Joins a gearmotor's shaft to a wheel on a small robot, so that the wheel can be taken off without loosening the joint on the shaft. All distances are from the gearbox face, outward.

- Shaft: 6 mm, 5.5 mm over its flat, ending at 21 mm. The flat covers the last 12 mm.
- Boss and screw heads stand out to 4 mm and don't turn.
- Wheel: a socket for the 12 mm model-car hexagon, 5.5 mm deep, with its floor at 30.5 mm. An M4 screw comes through the floor from outside and reaches 5.5 mm past it.
- Torque: 0.304 N m, both ways, with frequent reversals.
- Wheel load: 8.3 N across the shaft at 28 mm, and 6.7 N along it at the tyre's foot, 32.5 mm off the axis.
- Quantity: 4,000 a year.

One end must hold a D-shaft and the other must be a 12 mm hexagon. Brass hexagon bar of that size gives the drive faces as drawn, so only the rest is turned down. Brass also taps cleanly.

The part is 20 mm long and starts 10.5 mm from the gearbox face, clear of the fixed screw heads. Its 6 mm bore is 11.5 mm deep and takes 10.5 mm of shaft. The hub is 11.5 mm across. That leaves 2.75 mm of wall for a cross-tapped M4 hole, 5 mm from the end and over the shaft's flat. Without friction, the set screw's tip would press with 0.304 N m / 1.25 mm (half the width of its standard flat point), about 240 N, which an M4 screw bears.

The hexagon is 6 mm long, slightly more than the socket's depth, so the wheel seats on the end face. An M4 thread runs from there into the bore and takes the wheel screw's 5.5 mm. Bevelled corners help the wheel on.

The part in CadQuery (millimetres):

```python
"""Coupling; z = 0 is its shaft end, 10.5 mm from the gearbox face, and z points outward."""

import math
import cadquery as cq

LEAD_IN = 0.3
M4 = 4
DRILL_POINT = 118
SHAFT_D = 6
COUPLING_D = 11.5
SET_SCREW_Z = 5
COUPLING_L, HEX_AF, HEX_L, HEX_BEVEL, COUPLING_BORE_L = 20, 12, 6, 30, 11.5


def lean(length, angle):
    return length * math.tan(math.radians(angle))


bore, corner = SHAFT_D / 2, HEX_AF / math.sqrt(3)
floor = COUPLING_BORE_L + lean(bore - M4 / 2, 90 - DRILL_POINT / 2)
hex_from, bevel = COUPLING_L - HEX_L, corner - COUPLING_D / 2

coupling = (
    cq.Workplane("XZ")
    .polyline([
        (bore + LEAD_IN, 0),
        (COUPLING_D / 2 - LEAD_IN, 0),
        (COUPLING_D / 2, LEAD_IN),
        (COUPLING_D / 2, hex_from),
        (corner + bevel, hex_from + lean(2 * bevel, HEX_BEVEL)),
        (corner + bevel, COUPLING_L - lean(2 * bevel, HEX_BEVEL)),
        (COUPLING_D / 2, COUPLING_L),
        (M4 / 2 + LEAD_IN, COUPLING_L),
        (M4 / 2, COUPLING_L - LEAD_IN),
        (M4 / 2, floor),
        (bore, COUPLING_BORE_L),
        (bore, LEAD_IN),
    ])
    .close()
    .revolve(360, (0, 0, 0), (0, 1, 0))
    .intersect(cq.Workplane("XY").polygon(6, 2 * corner).extrude(COUPLING_L))
    .cut(cq.Workplane("XZ").center(0, SET_SCREW_Z).circle(M4 / 2).extrude(COUPLING_D))
)

result = coupling
```
